Four removable arms of a quadcopter meet at the middle of its frame, between two plates 5 mm apart, and this piece must stop their roots from shifting sideways. The root faces leave two crossing gaps, each 6.2 mm wide and centred on the frame's middle, one fore and aft and one across; two 2 mm dowels stand at 7 mm before and behind that middle, and M3 screws stand at 15.25 mm each way from it. Peak motor torque can push a root against it with about 40 N, and 1,200 are needed a year.

A cross fills both gaps with one piece and stands between all four roots. A push from one arm goes straight through a limb into the arm opposite, so the piece works in compression.

I route it from 5 mm phenolic laminate, the height of the gap. The limbs are 6 mm wide, which leaves 0.1 mm to each root, enough for an arm to slide in. They reach 11 mm from the middle, with about 5 mm of straight edge beside each inner corner. Even if only 1.5 mm of that touches, 40 N presses with 40/(1.5 × 5) = 5.3 MPa. The inner corners have a 1.6 mm radius for the cutter.

The dowel holes are 2.1 mm, an easy fit, and leave 1.95 mm of material on each side. The cross is symmetrical, so it can't be fitted wrongly.

CAD program (CadQuery, mm):

```python
"""Arm key. A cross between the four roots, which takes their sideways load"""

import cadquery as cq

ARM_T = 5
DOWELS = [(0, -7), (0, 7)]
DOWEL_CLEAR = 2.1
KEY_HALF = 3
KEY_REACH = 11

cross = (
    cq.Workplane("XY")
    .box(2 * KEY_REACH, 2 * KEY_HALF, ARM_T, centered=(True, True, False))
    .union(
        cq.Workplane("XY").box(2 * KEY_HALF, 2 * KEY_REACH, ARM_T, centered=(True, True, False))
    )
)

# Arm ends, then the inner corners
cross = cross.edges("|Z and (<X or >X or <Y or >Y)").fillet(1)
cross = cross.edges(
    cq.selectors.BoxSelector(
        (-KEY_HALF - 0.1, -KEY_HALF - 0.1, 0),
        (KEY_HALF + 0.1, KEY_HALF + 0.1, ARM_T),
    )
).fillet(1.6)

result = (
    cross.faces(">Z")
    .workplane(origin=(0, 0, 0))
    .pushPoints(DOWELS)
    .hole(DOWEL_CLEAR)
)
```
